Under a robot's boom hangs a junction box in which the boom's wires are soldered to sockets. It is a length of aluminium box section, open at the bottom. Design what closes it.

- The box measures 60 × 100 mm outside, with 5 mm walls and outer corners of 6 mm radius.
- Its lower end has four M3 threads in the middle of its two short walls: 18 mm to each side of the centre across the 60 mm, and 47.5 mm to each side along the 100 mm.
- Rain and spray from the wheels must stay out.
- A fitter opens it to repair a joint, from below and with one hand.
- It carries no load but its own weight.
- One for each robot, 25 a year.

A flat plate is enough, since nothing loads it and the box gives a flat rim 5 mm wide to seal on. I cut it by laser from 2 mm aluminium 5052, tumble it and anodise it. It is bedded on the rim in sealant, so it needs no groove for a ring.

The threads lie in the middle of the wall, only 2.5 mm from the box's outer face. A plate of the box's own size would leave 0.8 mm of metal outside each 3.4 mm screw hole. I therefore make it 103 mm long, 1.5 mm past the box at each end, which leaves 2.3 mm. Across, it stays flush at 60 mm, and the corners have the box's radius of 6 mm.

Four screws are few enough for work from below.

The part in CadQuery (millimetres):

```python
"""Distributor lid: the plate under the junction box.

Drawn in its place on the boom: X forward, Y to the left, Z up, from the elbow's axis in the robot's middle plane.
The box's centre lies at X 196, Y -72, and its lower end at Z 9.5; its 60 mm run along X and its 100 mm along Y.
"""

import cadquery as cq

CLEAR = {3: 3.4, 4: 4.5, 5: 5.5, 6: 6.6, 8: 9.0}
BOOM_Z = 95
BOOM_D = 45
SADDLE_T = 3
SADDLE_TOP = BOOM_Z - BOOM_D / 2
DISTRIBUTOR = (60, 100, 60)
DISTRIBUTOR_AT = (196, -72)
DISTRIBUTOR_WALL = 5
DISTRIBUTOR_Z = SADDLE_TOP - SADDLE_T - DISTRIBUTOR[2]
SHEET = 2

lid = (
    cq.Workplane("XY", origin=(*DISTRIBUTOR_AT, DISTRIBUTOR_Z))
    .rect(DISTRIBUTOR[0], DISTRIBUTOR[1] + 3)
    .extrude(-SHEET)
    .edges("|Z")
    .fillet(6)
    .faces(">Z")
    .workplane()
    .rarray(36, DISTRIBUTOR[1] - DISTRIBUTOR_WALL, 2, 2)
    .hole(CLEAR[3])
)

result = lid
```
